We need the drive wheel of a 10 kg indoor robot, 4,000 a year. Measure outward from the outer face of the axle bearing's inner ring, which is 12.5 mm across.

The axle is 8 mm in diameter with two flats 6 mm apart, and ends at +10.6. An M4 screw and a 12 mm washer close its end. The bearing housing's barrel is 28 mm across and reaches out to +3.2; it doesn't turn. A circlip in its mouth leaves an opening 14.7 mm across round the axle.

A natural-rubber tread, 120 mm across and 24 mm wide, is cured on your part at about 150 °C. Its middle lies at −1.5. How thick the rubber is and how it is held are up to you.

Each wheel bears up to 80 N and passes 2 N m at peak, both ways.

The housing reaches into the wheel, so I make a deep dish: a 3 mm disc at the outer face, a 98 mm rim and a slim hub back to the bearing. Glass-filled nylon, injection moulded, stands the curing heat and the pressure on the flats. Over some 9 mm of flats, 2 N m gives nearly 50 MPa at their edges.

The hub's end is 12 mm across, so it bears on the inner ring alone. The hub is 11 mm long and the axle ends 0.4 mm short of its outer face, so the screw clamps the wheel and not the axle.

Six ribs stiffen the disc. They are 3.8 mm deep, which leaves 1 mm to the housing. A ridge 3 mm wide and about 2 mm high runs round the rim and keeps the tread from creeping sideways. It can't keep the tread from turning, and natural rubber doesn't stick to nylon by itself, so the rim is degreased and gets a coat of bonding agent before the tread is cured on it. The 2 N m is 41 N round the rim, under 0.01 MPa over its 7,400 mm², and a sound bond holds over 1 MPa. The rim and hub taper slightly for the mould. The tread's own mould must have a core that backs the rim from inside: at a rubber pressure of 5 MPa an empty rim, 2.4 mm thick at its edge, would see about 100 MPa, too much for this nylon at 150 °C.

The model, in build123d:

```python
"""Wheel. Its z runs outward from the inner edge of the rim; the bearing's face, from which the brief measures, is at z = 14."""

from build123d import *

PLATE_T = 3
RIM_D = 98
WHEEL_Y = 141
WHEEL_WIDE = 25
MOTOR_Y = 109
HOUSING_Y = MOTOR_Y + PLATE_T
HOUSING_LONG = 43
BEARINGS = {"608": (8, 22, 7, 12.5), "688": (8, 16, 5, 10.6), "6804": (20, 32, 7, 23.8), "6805": (25, 37, 7, 28.8)}  # bore, outside, width, inner ring


def cone(start, way, long, d0, d1=None):
    """A pin or hole of diameter d0 at start and d1 at its end."""
    plane = Plane(Vector(start), z_dir=Vector(way))
    return Solid.make_cylinder(d0 / 2, long, plane) if d1 in (None, d0) else Solid.make_cone(d0 / 2, d1 / 2, long, plane)


def outline(*corners):
    """A face through corners (a, b), or (a, b, radius) where they are round."""
    face = Face(Wire.make_polygon([(*c[:2], 0) for c in corners]))
    for a, b, radius in (c for c in corners if len(c) > 2):
        face = face.fillet_2d(radius, [face.vertices().sort_by_distance((a, b, 0))[0]])
    return face


def turned(*corners, arc=360):
    """A body of revolution about z, from the corners (radius, z) of its section."""
    return Solid.revolve(Plane.XZ * outline(*corners), arc, Axis.Z)


def plan(z):
    return Plane.XY.offset(z)


Z = Vector(0, 0, 1)
AXLE_D = BEARINGS["608"][0]
AXLE_FLAT_Y = 3

r, hub = RIM_D / 2, HOUSING_Y + HOUSING_LONG - WHEEL_Y
with BuildPart() as part:
    add(turned((0, hub), (6, hub), (6.6, WHEEL_WIDE - 3), (r - 2.7, WHEEL_WIDE - 3, 1), (r - 2.4, 0), (r, 0), (r + 0.2, 11), (r + 2, 11), (r + 2, 14), (r + 0.2, 14), (r, WHEEL_WIDE, 0.5), (0, WHEEL_WIDE)))  # the rim's outside gets bonding agent before the tread is cured on it
    with BuildSketch(plan(WHEEL_WIDE - 3)):
        with PolarLocations((r + 4.5) / 2, 6):
            Rectangle(r - 6.5, 2)
    extrude(amount=-3.8, taper=1)
    with BuildSketch(plan(hub)):
        Circle(AXLE_D / 2 + 0.05)
        Rectangle(10, 2 * AXLE_FLAT_Y + 0.1, mode=Mode.INTERSECT)
    extrude(amount=WHEEL_WIDE, mode=Mode.SUBTRACT)
    add(cone((0, 0, hub), Z, 1.6, AXLE_D + 0.9, AXLE_D - 2.3), mode=Mode.SUBTRACT)

result = part.part
```
